- In a two-blade folding rotor, each blade turns on a pivot screw between a hub below and this part above. It holds the upper ends of both pivots.
- Datum: rotor axis; mm.
- Pivots: 10 mm ground shoulders at x = ±36, y = 0. They must fit without play. The screw heads bear on top.
- Blade washers: 30 mm across, 0.7 mm below the underside round each pivot, and to be fully covered. In that gap a wave washer, 20 mm across, presses on the underside.
- Hub: four M4 screws at (±6, ±14.3) clamp this part on a flat post 22 wide.
- Load: at 3,800 rpm each blade pulls 8 kN outward, of which 3.7 kN comes here.
- The shoulder length allows 6 mm of thickness.
- Weight counts, as does balance. Rain and spray.
- 4,000 a year.

Both pulls are equal and opposite, so the part is a tie bar between two pins, and a flat plate is the direct form. I laser-cut it from 6 mm 7075-T6.

It is weakest across a pivot hole. There it is 34 mm wide less the 10 mm hole, which leaves 145 mm² and 25.5 MPa. Beyond each hole 11 mm of metal remains against tearing out. These low stresses matter, because every flight loads the plate again.

The outline is widest at the middle, about 46 mm, to take the four clamp screws. It tapers to rounded ends 52 mm from the axis, just enough to cover the washers. One 12 mm window on the axis saves about 2 g and keeps the balance. Two more, centred 20 mm out, would save another 4 g. But they would reach 26 mm from the axis and the blade washers begin at 21 mm, so each would bare up to 5 mm of a washer. I therefore leave the plate whole there.

The laser leaves a slightly tapered, rough bore. I therefore drill the screw holes to 4.5 mm and ream the pivot holes to 10 mm in a jig. Tumbling rounds the edges before anodising.

CAD program (build123d, mm):

```python
"""Blade plate."""

import math
from build123d import *

Z = Vector(0, 0, 1)
BOTH = (-1, 1)
CLEAR = {3: 3.4, 4: 4.5, 5: 5.5, 6: 6.6}
HUB_BOLTS = [(a * 6, b * 14.3) for a in BOTH for b in BOTH]  # four M4 on a 31 circle
BLADE_X = 36
SHOULDER_D = 10
PLATE_T = 6
HUB_END = 52
HUB = [(-HUB_END, -14, 13), (0, -24, 60), (HUB_END, -14, 13), (HUB_END, 14, 13), (0, 24, 60), (-HUB_END, 14, 13)]
PLATE_WINDOW_D = 12  # on the axis only, clear of the blade washers, which begin 21 from it


def peg(at, along, d, length, draft=0):
    """A cylinder from a point along a direction; with draft it narrows as it goes."""
    plane = Plane(Vector(at), z_dir=along)
    if draft:
        return Solid.make_cone(d / 2, d / 2 - length * math.tan(math.radians(draft)), length, plane)
    return Solid.make_cylinder(d / 2, length, plane)


def cut(*solids):
    add(list(solids), mode=Mode.SUBTRACT)


def drill(holes):
    """Holes given as (mouth, direction, diameter, depth[, "tap"])."""
    cut(*[peg(*hole[:4]) for hole in holes])


def rounded_path(corners, closed=True):
    """Lines and arcs through corners (point, radius), as (start, end) and (start, middle, end)."""
    turns = []
    for k, (point, radius) in enumerate(corners):
        if not radius:
            turns.append((point,))
            continue
        a, b = [(corners[(k + s) % len(corners)][0] - point).normalized() for s in BOTH]
        half = math.radians(a.get_angle(b)) / 2
        reach = radius / math.tan(half)
        turns.append((point + a * reach, point + (a + b).normalized() * (radius / math.sin(half) - radius), point + b * reach))
    path = []
    for turn, following in zip(turns, turns[1:] + turns[:closed]):
        path += [turn] * (len(turn) == 3) + [(turn[-1], following[0])]
    return path


def wire_of(path):
    return Wire([Edge.make_line(*p) if len(p) == 2 else Edge.make_three_point_arc(*p) for p in path])


def outline(corners, plane=Plane.XY):
    """A sketch face through corners (x, y[, radius])."""
    if sum(a[0] * b[1] - a[1] * b[0] for a, b in zip(corners, corners[1:] + corners[:1])) < 0:
        corners = corners[::-1]
    return Face(wire_of(rounded_path([(plane.from_local_coords((c[0], c[1], 0)), c[2] if len(c) > 2 else 0) for c in corners])))


PLATE_HOLES = [(x, y, CLEAR[4]) for x, y in HUB_BOLTS] + [(0, 0, PLATE_WINDOW_D)]

with BuildPart() as plate:
    extrude(outline(HUB), PLATE_T)
    drill([((x, y, 0), Z, d, PLATE_T) for x, y, d in PLATE_HOLES + [(s * BLADE_X, 0, SHOULDER_D) for s in BOTH]])

result = plate.part
```
